On a robot's rolling wrist, a 46 mm cable must turn with the wrist neck while it is still inside the drum behind. Design the arm that reaches back and holds it.

Datum: the roll axis, with x = 0 at the wrist centre and forward positive. The neck's pad is a flat at y = 99, from x = −292 to −250, with M6 threads at x = −271, z = ±40. The cable's saddle stands on the arm's outer side at x = −468, with M6 screws at z = ±40. The arm also carries a guide ring, cut off flat at y = 99, with M5 threads at x = −454, z = ±90.

Inside is the forearm, which does not turn with it, radius 96. Outside is the drum's lip, radius 153. The cable tugs with 200 N. 400 a year.

All the seats lie on one plane, y = 99, so the carrier is a flat plate with no bends. That plane passes 3 mm outside the forearm, and the plate must grow outward from there.

I take 5 mm steel, 100 mm wide. A 200 N tug square to the plate acts 176 mm behind the pad: 35 N m on a section modulus of 100 × 5² / 6 = 417 mm³, or 84 MPa. S235 carries that with a factor of nearly three. Aluminium of the same thickness would flex three times as far, with only 3 mm to the forearm.

Two ears widen the plate to 196 mm just where the ring's screws are. Their corners stay within 143 mm of the roll axis, 10 inside the drum's lip. The saddle's threads are tapped through the plate. One laser cut makes the outline, and the corners are rounded.

The model, in OpenSCAD:

```openscad
// Cable carrier.

$fn = 96;

CLEARANCE_M5 = 5.5;
CLEARANCE_M6 = 6.6;
TAPPED_M6 = 6;

WRIST_CABLE_D = 46;
SADDLE_HOLE = 17;
NECK_PAD_Y = 99;
CARRIER_T = 5;
CARRIER_X = -271;
DRUM_CLAMP_X = -468;  // the cable's saddle; from here to the wrist the cable runs free
CARRIER = [[-492, 50, 6], [-470, 50, 4], [-470, 98, 5], [-438, 98, 5], [-424, 50, 10], [-247, 50, 6]];  // half of it: x, z, corner radius
GUIDE_RING = [236, 288, 20];
GUIDE_RING_X = -464;

function unit(v) = v / norm(v);

// The arc of radius r that rounds corner p between its neighbours a and b.
function arc(a, p, b, r) =
    let (
        u = unit(a - p),
        v = unit(b - p),
        half = acos(u * v) / 2,
        centre = p + unit(u + v) * r / sin(half),
        start = p + u * r / tan(half) - centre,
        from = atan2(start.y, start.x),
        sweep = sign(v.x * u.y - v.y * u.x) * (180 - 2 * half),
        steps = ceil($fn * abs(sweep) / 360)
    )
    [for (i = [0:steps]) centre + r * [cos(from + sweep * i / steps), sin(from + sweep * i / steps)]];

// A polygon of [x, y, r] corners; r rounds that corner.
module rounded(corners) {
    n = len(corners);
    xy = [for (c = corners) [c.x, c.y]];
    polygon([
        for (i = [0:n - 1])
            each arc(xy[(i + n - 1) % n], xy[i], xy[(i + 1) % n], corners[i][2])
    ]);
}

// Two holes at x, z either side of the middle.
module hole_pair(x, z, d) {
    for (side = [-1, 1])
        translate([x, side * z]) circle(d = d);
}

module carrier() {
    translate([0, NECK_PAD_Y + CARRIER_T, 0])
        rotate([90, 0, 0])
            linear_extrude(CARRIER_T)
                difference() {
                    rounded(concat(
                        CARRIER,
                        [for (i = [len(CARRIER) - 1:-1:0]) [CARRIER[i].x, -CARRIER[i].y, CARRIER[i][2]]]
                    ));
                    hole_pair(CARRIER_X, 40, CLEARANCE_M6);
                    hole_pair(GUIDE_RING_X + GUIDE_RING[2] / 2, 90, CLEARANCE_M5);
                    hole_pair(DRUM_CLAMP_X, WRIST_CABLE_D / 2 + SADDLE_HOLE, TAPPED_M6);
                }
}

carrier();
```
